A parcel tray tips on a shaft between two sheet walls. The far bearing already fixes the shaft lengthwise. Please design the holder for the near one, which must let the shaft find its own place: the walls' distance varies by up to 1.5 mm either way.

Datum is the inner face of the near wall, on the shaft's axis. The wall is 2 mm thick and has a 34.2 mm hole, with three 4.5 mm holes on a radius of 22 mm for M4 x 8 screws from outside.

The bearing is a sealed 6001, 28 mm outside and 8 mm wide, and sits 1 to 9 mm inside the datum. It is clamped on the shaft by a 17 mm spacer on the inner side, and by a 16 mm washer and screw on the outer side. A swinging arm begins 25 mm inside.

The load is 60 N across the shaft, through 45° swings, half a million a year. Make 1,000 a year, for a dry hall.

The bearing has to slide in its seat without rattling. The seat is bored to 28.01 mm, an H7 fit, and is 13.6 mm deep for a bearing 8 mm wide. That leaves 1.6 mm to the inner shoulder and more than that outward, so the walls' 1.5 mm is covered both ways.

The load doesn't ask for steel: 60 N on 28 x 8 mm is under 0.3 MPa. I turn the housing from 6061-T6, with the seat and the outer spigot on one axis.

The 34 mm spigot is 3 mm long and centres the housing in the wall's hole. The flange is 54 mm across and 6 mm thick. Its three M4 threads use the 6 mm of screw that passes the sheet.

Behind the shoulder the bore is 24 mm, well clear of the 17 mm spacer. The housing ends 12.6 mm inside the wall, far from the arm.

The model, in CadQuery:

```python
"""Floating housing."""

import cadquery as cq

SLIDING = 0.01
LEAD_IN = 0.4
WEB_Y = 104
BRACKET_LIP = 24
BIG = (12, 28, 8, 17.1)
HINGE_BEARING_Y = WEB_Y - 1 - BIG[2]
HOUSING_D, HOUSING_FLANGE, HOUSING_T, HOUSING_SPIGOT_L, HOUSING_SCREW_R = 34, 54, 6, 3, 22
HINGE_FLOAT = 1.6  # the far bearing locates the shaft, and the near one, in this housing, slides at least so far either way
HOUSING_SEAT = HINGE_BEARING_Y - WEB_Y

edge = 0.4
seat = HOUSING_SEAT - HINGE_FLOAT
bore = BIG[1] + SLIDING

# Outline and bore of a bearing's housing, whose flange lies on z = 0.
outline = [
    (HOUSING_D / 2 - edge, seat - 2),
    (HOUSING_D / 2, seat - 2 + edge),
    (HOUSING_D / 2, -HOUSING_T),
    (HOUSING_FLANGE / 2 - edge, -HOUSING_T),
    (HOUSING_FLANGE / 2, -HOUSING_T + edge),
    (HOUSING_FLANGE / 2, -edge),
    (HOUSING_FLANGE / 2 - edge, 0),
    (HOUSING_D / 2, 0),
    (HOUSING_D / 2, HOUSING_SPIGOT_L - edge),
    (HOUSING_D / 2 - edge, HOUSING_SPIGOT_L),
]
bore_outline = [
    (BRACKET_LIP / 2, seat - 2),
    (BRACKET_LIP / 2, seat),
    (bore / 2, seat),
    (bore / 2, HOUSING_SPIGOT_L - LEAD_IN),
    (BIG[1] / 2 + LEAD_IN, HOUSING_SPIGOT_L),
]

housing = (
    cq.Workplane("XZ")
    .polyline(outline + bore_outline[::-1])
    .close()
    .revolve(360, (0, 0, 0), (0, 1, 0))
)

screws = (
    cq.Workplane("XY")
    .polarArray(HOUSING_SCREW_R, 90, 360, 3)
    .circle(2)
    .extrude(-HOUSING_T)
)

result = housing.cut(screws)
```
